- Encloses the motor of a toy robot's gearbox and holds it against the gear deck.
- Datum: the deck's underside, at the output axis; x runs toward the motor.
- Deck: 52 x 25 mm with 4 mm corners, from x = -13 to 39. Locating lips 1 mm high stand 1.7 mm in from its edge.
- Motor: axis at x = 23.5, front on the deck, 25 mm long, 15.1 mm over flats that face along x, 20.1 mm the other way. At the rear are a 6.1 mm bearing boss and two terminals 3 mm long.
- Four 2.2 x 9.5 mm tapping screws, at x = -9 and 35, y = ±8.5, pass the 2 mm deck and need 5.5 mm beyond it.
- A pair of 1.2 mm leads comes out; a child's tug must not reach the terminals.
- Room: a second gearmotor mirrors this one about a plane 37.5 mm from the deck, with leads between.
- 40,000 a year.

Motor and terminals take 28 mm, so a case 30 mm deep with a 1.6 mm floor clears the terminals by 0.4 mm. It also leaves 7.5 mm to the middle plane for the leads. It bears no shaft, so ABS will do: stiff, and true to size out of the mould.

Inside, a ring 3.4 mm high seats the motor's end cap and takes its bearing boss. Ribs 16 mm high stand against both flats and stop the motor from turning. The one toward the output is only 9 mm wide, so leads can pass on either side.

The screws are too short to start at the floor. Wells at least 4.6 mm wide run up each corner and stop 2 mm below the deck, which leaves 9.5 - 2 - 2 = 5.5 mm of thread beyond it. The pair leaves by a 3.4 mm hole; a cable tie drawn round it inside cannot follow. Walls have 0.5° of draft, and core and cavity part at the mouth.

The part in FreeCAD (millimetres):

```python
"""Motor case."""

import FreeCAD as App
import Part
from FreeCAD import Vector
from math import radians, sqrt, tan

DC_MOTOR_FLATS = [15.1]  # thickness over the can's flats; none if it is round
DC_MOTOR_BODY = 25  # length of the can and its end cap
DC_MOTOR_BOSS = 6.1  # boss round the shaft, diameter
DRAFT, LEAD_IN, FLOOR_R = 0.5, 0.3, 0.5  # mouldings
CASE_W, CASE_L, CASE_R, CASE_WALL = 25, 52, 4, 1.6
CASE_X = 13  # middle of the case
CASE_H = 30
CASE_SCREWS = [(CASE_X + sx * (CASE_L / 2 - CASE_R), sy * (CASE_W / 2 - CASE_R)) for sx in (-1, 1) for sy in (-1, 1)]
TAP_CLEAR = 2.4
TAP_WELL = 4.6
TAP_FLOOR = 2
CASE_BOSS = TAP_WELL / 2 + 1.2
RIB_T, RIB_W, RIB_H = 1.4, 9, 16
MOTOR_MESH = (0.5, 10, 36, 0.1, 0.9, 1)
FINE_MESH = (0.5, 12, 36, 0.3, 1.05, 1.25)
COARSE_MESH = (0.6, 10, 30, 0.3, 1, 1.05)
MESHES = [MOTOR_MESH, FINE_MESH, COARSE_MESH, COARSE_MESH]
CENTRES = [module * (pinion + wheel) / 2 for module, pinion, wheel, *_ in MESHES]
MOTOR_X = CENTRES[1] + CENTRES[0]
MOTOR_FLATS = DC_MOTOR_FLATS[0]
LEAD_X, LEAD_HOLE = -2, 3.4


def outline(corner, z):
    """A closed wire round the middle of the case, from the points of one corner; the middle three make an arc."""
    corners = []
    for sx, sy in [(1, 1), (-1, 1), (-1, -1), (1, -1)]:
        corners.append([Vector(CASE_X + sx * x, sy * y, z) for x, y in corner[::sx * sy]])
    edges = []
    for i, points in enumerate(corners):
        m = len(points) // 2
        before = [corners[i - 1][-1]] + points[:m]
        after = points[m + 1:]
        edges += [Part.makeLine(a, b) for a, b in zip(before, before[1:])]
        edges.append(Part.Arc(points[m - 1], points[m], points[m + 1]).toShape())
        edges += [Part.makeLine(a, b) for a, b in zip(after, after[1:])]
    return Part.Wire(edges)


def case_outside(inset, z):
    """The outline of the case at height z, drawn in by the inset."""
    x, y, r = CASE_L / 2 - CASE_R, CASE_W / 2 - CASE_R, CASE_R - inset
    return outline([(x + r, y), (x + r / sqrt(2), y + r / sqrt(2)), (x, y + r)], z)


def case_room(boss, inset, z):
    """The room inside the case's walls, less a screw boss of that radius in each corner."""
    x, y, r = CASE_L / 2 - CASE_R, CASE_W / 2 - CASE_R, boss + inset
    wall = CASE_WALL + inset
    return outline([
        (CASE_L / 2 - wall, y - r),
        (x, y - r),
        (x - r / sqrt(2), y - r / sqrt(2)),
        (x - r, y),
        (x - r, CASE_W / 2 - wall),
    ], z)


def rib(x, length, width):
    """A drafted rib on the floor, from x on, across the middle line."""
    wires = []
    for inset, z in [(0, -floor), (lean * RIB_H, RIB_H - floor)]:
        x1, x2, y = x + inset, x + length - inset, width / 2 - inset
        wires.append(Part.makePolygon([
            Vector(x1, -y, z), Vector(x2, -y, z), Vector(x2, y, z), Vector(x1, y, z), Vector(x1, -y, z)
        ]))
    return Part.makeLoft(wires, True, True)


floor, lean = CASE_H - CASE_WALL, tan(radians(DRAFT))

case = Part.makeLoft([case_outside(0, 0), case_outside(lean * CASE_H, -CASE_H)], True, True)
case = case.makeFillet(0.5, [e for e in case.Edges if abs(e.CenterOfMass.z + CASE_H) < 0.01])

room = Part.makeLoft([case_room(CASE_BOSS, 0, 0), case_room(CASE_BOSS, lean * floor, -floor)], True, True)
case = case.cut(room)
case = case.makeFillet(FLOOR_R, [e for e in case.Edges if abs(e.CenterOfMass.z + floor) < 0.01])

# ribs against the motor's flats; the leads pass on both sides
ribs = [
    rib(MOTOR_X - MOTOR_FLATS / 2 - 0.05 - RIB_T, RIB_T, RIB_W),
    rib(MOTOR_X + MOTOR_FLATS / 2 + 0.05, CASE_X + (CASE_L - CASE_WALL - MOTOR_FLATS) / 2 - MOTOR_X, RIB_T),
]

# seat of the motor's end cap
bore_r = DC_MOTOR_BOSS / 2 + 0.1
seat_h = floor - DC_MOTOR_BODY
seat = Part.makeCylinder(bore_r + RIB_T, seat_h, Vector(MOTOR_X, 0, -floor))
seat = seat.cut(Part.makeCylinder(bore_r, seat_h, Vector(MOTOR_X, 0, -floor)))
seat = seat.cut(Part.makeCone(bore_r, bore_r + LEAD_IN, LEAD_IN, Vector(MOTOR_X, 0, -DC_MOTOR_BODY - LEAD_IN)))

case = case.multiFuse(ribs + [seat]).removeSplitter()

case = case.cut(Part.makeCylinder(LEAD_HOLE / 2, CASE_WALL, Vector(LEAD_X, 0, -CASE_H)))
for x, y in CASE_SCREWS:
    well_h = CASE_H - TAP_FLOOR
    case = case.cut(Part.makeCone(TAP_WELL / 2 + lean * well_h, TAP_WELL / 2, well_h, Vector(x, y, -CASE_H)))
    case = case.cut(Part.makeCylinder(TAP_CLEAR / 2, TAP_FLOOR, Vector(x, y, -TAP_FLOOR)))

result = case
Part.show(result)
```
